This part closes a pump casing behind the impeller, holds the rear wear ring and the shaft seal's fixed seat, and must stay centred on the motor's bracket when both are drawn out for repair. Measured from the casing's joint face, the casing has a 190 mm recess 9 mm deep and then a 176 mm bore; the bracket enters the recess by 3 mm and has a 172 mm register, its floor 4 mm behind the joint face, with two 6.6 mm holes on a 158 mm circle; the wear ring, 108 mm across, lies 26 to 37 mm in front and the impeller's rear shroud 43 mm in front, with a 100 mm neck that reaches into the ring, to 27 mm in front; the seal, 44 mm across with a 43 mm seat, ends 12.5 mm behind, and a flinger turns 21 mm behind on the 28 mm shaft. Clean water at 10 bar, 15 bar at the test, loads the whole bore, and 3,000 are needed a year.

At the test the water pushes with π/4 × 176² × 1.5 = 36 kN. A collar 6 mm thick passes this to the bracket. It fills what the bracket leaves of the casing's recess, 9 − 3 mm.

The bracket alone should centre the seal and the wear ring. So the 172 mm pilot has 0.07 mm of play there, while the spigot has 0.24 mm in the casing's bore. Two M6 threads, in bosses on the dry back, hold the cover to the bracket when the casing is off.

Iron cast in sand suits the shape, as cores leave the dished back and the seal chamber, with main walls of 8 to 9 mm. The spigot and the seats of ring and seal are turned in one chucking, so they share an axis. The pilot, which centres them in the bracket, is then turned together with the collar's back, while soft jaws bored in place hold the cover by its spigot. This keeps the pilot true to the seats within some 0.03 mm.

A groove 4.7 mm wide squeezes a 3.5 mm O-ring to 2.8 mm, by a fifth. The chamber widens to 68 mm toward the impeller and leaves at least 6 mm of water round the seal.

The model, in CadQuery:

```python
"""Back cover. Closes the casing and carries the rear wear ring and the seal's seat.
Its origin lies on the shaft's axis, 57 mm in front of the casing's joint face, and x points to the motor."""

import math
import cadquery as cq

CAST_DRAFT = 1.5
JOINT_X = 57
COVER_D = 176
RECESS_D = 190
RECESS_DEPTH = 9
NECK_D = 100
HUB_X = (-12, 24)
WEAR_D = 108
WEAR_LONG = 11
WEAR_X = (-37, 20)
SPACER = (24.1, 44, 3)
SEAT_D = 43
SEAL_LONG = 42.5
SEAL_X = HUB_X[1] + SPACER[2]
COVER_COLLAR_X, COVER_BACK_X, COVER_HOLE, SEAT_DEPTH = (JOINT_X - RECESS_DEPTH, 54), 74, 34, 8
COVER_SPIGOT_R, COVER_COLLAR_R = COVER_D / 2 - 0.12, RECESS_D / 2 - 0.2  # free in the casing, as the bracket centres both
COVER_PILOT_D = 172
COVER_PILOT_X = 60.5
COVER_CIRCLE, COVER_THREAD, COVER_BOSS_R = 158, (6, 11), 6.5
ORING_X = 42
ORING_GROOVE = (4.7, 2.8)
SPIGOT_PLAY = 0.035
TAPS = {2.5: (0.45, 2.05), 4: (0.7, 3.3), 5: (0.8, 4.2), 6: (1, 5), 8: (1.25, 6.8), 10: (1.5, 8.5)}  # pitch, core hole


def outline(points):
    """A sketch through corners (u, v) or (u, v, corner radius), given clockwise."""
    corners = [p[:2] for p in reversed(points)]
    sketch = cq.Sketch().polygon(corners + corners[:1])
    for p in points:
        if len(p) > 2:
            sketch = sketch.vertices(cq.selectors.NearestToPointSelector((p[0], p[1], 0))).fillet(p[2]).reset()
    return sketch


def lean(depth, angle):
    """How far a drafted wall stands out at that depth."""
    return depth * math.tan(math.radians(angle))


def cover_cast_faces():
    """Corners of the cover's dry back and of its seal chamber."""
    face, ring_floor, mouth = WEAR_X[1], WEAR_X[1] + WEAR_LONG, SEAL_X + SEAL_LONG - SEAT_DEPTH
    back = [(COVER_PILOT_X, 80), (face + 9, 76, 4), (face + 9, 63, 3), (ring_floor + 10, 60, 3), (ring_floor + 11, 41, 5),
            (COVER_BACK_X - 6, 34, 4), (COVER_BACK_X, 28, 4)]
    return back, [(mouth, 28), (mouth - 3, 28), (ring_floor + 2, 34, 3), (ring_floor + 2, NECK_D / 2 + 1.5)]


def cover_body(profile):
    """The cover of that profile, with two bosses in its dry back for the bolts that hold it to the bracket."""
    floor, top, at = WEAR_X[1] + 5, COVER_PILOT_X, COVER_CIRCLE / 2 - 1
    bosses = (
        cq.Workplane("XY")
        .polyline([(floor, at), (floor, at + COVER_BOSS_R + lean(top - floor, CAST_DRAFT)), (top, at + COVER_BOSS_R), (top, at)])
        .close()
        .revolve(360, (0, at, 0), (1, at, 0))
        .mirror("XZ", union=True)
    )
    return (
        cq.Workplane("XZ")
        .placeSketch(outline(profile))
        .revolve(360, (0, 0, 0), (1, 0, 0))
        .union(bosses)
        # the feet of the bosses, on the floor and up the wall
        .edges()
        .filter(lambda e: floor < e.Center().x < top - 1 and abs(e.Center().y) > 60)
        .fillet(2)
    )


face, seat_floor, ring_floor, pilot = WEAR_X[1], SEAL_X + SEAL_LONG, WEAR_X[1] + WEAR_LONG, COVER_PILOT_D / 2 - SPIGOT_PLAY
back, chamber = cover_cast_faces()
cover = cover_body([(face, WEAR_D / 2), (face, COVER_SPIGOT_R - 1), (face + 2, COVER_SPIGOT_R), (COVER_COLLAR_X[0], COVER_SPIGOT_R),
                    *[(x, COVER_COLLAR_R) for x in COVER_COLLAR_X], (COVER_COLLAR_X[1], pilot), (COVER_PILOT_X - 1, pilot),
                    (COVER_PILOT_X, pilot - 0.6), *back, (COVER_BACK_X, COVER_HOLE / 2), (seat_floor, COVER_HOLE / 2),
                    (seat_floor, SEAT_D / 2), (seat_floor - SEAT_DEPTH + 1.5, SEAT_D / 2), (seat_floor - SEAT_DEPTH, SEAT_D / 2 + 0.6),
                    *chamber, (ring_floor, NECK_D / 2 + 1.5), (ring_floor, WEAR_D / 2)])

# blind tapped holes: thread, two pitches of core hole and the drill's point
size, depth = COVER_THREAD
pitch, core = TAPS[size]
end = depth + 2 * pitch
at = COVER_CIRCLE / 2
holes = (
    cq.Workplane("XY")
    .polyline([(COVER_PILOT_X - d, at + r) for d, r in
               [(0, 0), (0, size / 2), (depth, size / 2), (depth, core / 2), (end, core / 2), (end + 0.3 * core, 0)]])
    .close()
    .revolve(360, (0, at, 0), (1, at, 0))
    .mirror("XZ", union=True)
)

oring_groove = (
    cq.Workplane("XZ")
    .moveTo(ORING_X, COVER_D / 2)
    .rect(ORING_GROOVE[0], 2 * ORING_GROOVE[1])
    .revolve(360, (0, 0, 0), (1, 0, 0))
)

result = cover.cut(holes).cut(oring_groove)
```
